On top of a robot vacuum cleaner, a receiver 3 mm across and 5 mm high must see a charging dock's level infrared beam from every direction. This part gathers that light. Measured up from the flat seat on which both stand, a cap 18.4 mm across covers it from 5.8 to 8.8 mm; the cap's underside has a recess 15.7 mm across and 1.5 mm deep. The cap is ultrasonically welded to this part. Nothing nearby rises above the seat. Two 2.2 by 6.5 mm thread-forming screws come up through the 2.1 mm thick seat, 4.3 mm either side of the receiver. If the robot wedges itself under furniture, the cap is pushed sideways with 28 N. 300,000 are needed each year.

A hollow cone in the top does the optical work. Its face rises at 24° from level, so a level ray meets it at 66° from the normal. Clear polycarbonate reflects totally beyond 39°, so no mirror coating is needed, and the ray turns down by 49° onto the receiver.

The receiver's bore is 3.1 mm. Its gap must be filled with clear adhesive, because light at that angle would otherwise be reflected at the bore's wall.

Above a 13.4 mm foot the outside is 18 mm across up to the cap, with a 15.6 mm shoulder that enters the cap's recess. A flat shoulder would spread the ultrasound over its whole 1.2 mm width and melt unevenly, so an energy director runs all round its top: a ridge 0.6 mm wide and 0.5 mm high, as is usual for polycarbonate. The model shows it as moulded. In welding it melts and the cap sinks the last 0.5 mm to its seat at 5.8 mm; the melt spreads into the 0.05 mm gap round the shoulder and onto the hollow's rim, clear of the useful light. The screws' pilot holes end at 4.9 mm, just below the band from 5 to 5.8 mm through which the useful light crosses.

The 28 N push, about 7.3 mm up, tips the lens about its 6.7 mm foot radius and loads a screw with up to 18 N. The mould is polished.

The model, in build123d:

```python
"""Turret lens. Its cone throws beacon light from all sides down onto the receiver."""

from build123d import *

DRAFT = 0.6  # degrees, on moulded walls over 3 high
PILOT = 1.7
TURRET_D = 18
TURRET_SCREW_X = 4.3


def both(*points):
    """Each point and its mirror image in the robot's middle plane."""
    return [(s * p[0], *p[1:]) for p in points for s in (1, -1)]


def discs(points, d):
    with BuildSketch() as sketch:
        with Locations(*points):
            Circle(d / 2)
    return sketch.sketch


def poly(*corners):
    """A polygon; a corner (x, y, r) is rounded."""
    area = sum(a[0] * b[1] - a[1] * b[0] for a, b in zip(corners, corners[1:] + corners[:1]))
    with BuildSketch() as sketch:
        Polygon(*[c[:2] for c in (corners if area > 0 else corners[::-1])], align=None)
        for x, y, r in (c for c in corners if len(c) > 2):
            fillet(sketch.vertices().sort_by_distance((x, y, 0))[0], r)
    return sketch.sketch


def prism(sketch, z0, z1, taper=None, on=Plane.XY):
    """Solids with the sketch's size at z0 that narrow toward z1 by the taper (the usual draft, if they are over 3 high)."""
    taper = DRAFT * (abs(z1 - z0) > 3.01) if taper is None else taper
    base = Plane(origin=(0, 0, z0), z_dir=(0, 0, z1 - z0))
    solids = [Solid.extrude(face.moved(Pos(0, 0, z0)), (0, 0, z1 - z0)) for face in sketch.faces()]
    if taper:
        solids = [s.draft([f for f in s.faces() if abs(f.normal_at().Z) < 0.5], base, taper) for s in solids]
    return [s.moved(on.location) for s in solids]


def pocket(sketch, z0, z1, taper=None, on=Plane.XY):
    """Cuts the sketch from its mouth at z0 to its floor at z1, with draft."""
    add(prism(sketch, z0, z1, taper, on), mode=Mode.SUBTRACT)


def holes(points, d, z0, z1, on=Plane.XY):
    pocket(discs(points, d), z0, z1, 0, on)


def ring(profile, a0=0, a1=360, at=(0, 0)):
    """The profile (r, z) revolved about an upright axis."""
    return Solid.revolve(Plane.XZ * poly(*profile).face(), a1 - a0, Axis.Z).moved(Location((*at, 0), a0))


def turn(profile, a0=0, a1=360, at=(0, 0), mode=Mode.ADD):
    add(ring(profile, a0, a1, at), mode=mode)


r = TURRET_D / 2
with BuildPart() as part:
    turn([(1.55, 0), (6.7, 0), (6.8, 1.8), (r, 3), (r, 5.8), (r - 1.2, 5.8), (r - 1.2, 7.3),
          (r - 1.5, 7.3), (r - 1.8, 7.8), (r - 2.1, 7.3),  # energy director, which melts when the cap is welded on
          (r - 2.4, 7.3), (1.55, 5)])
    holes(both((TURRET_SCREW_X, 0)), PILOT, 0, 4.9)

result = part.part
```
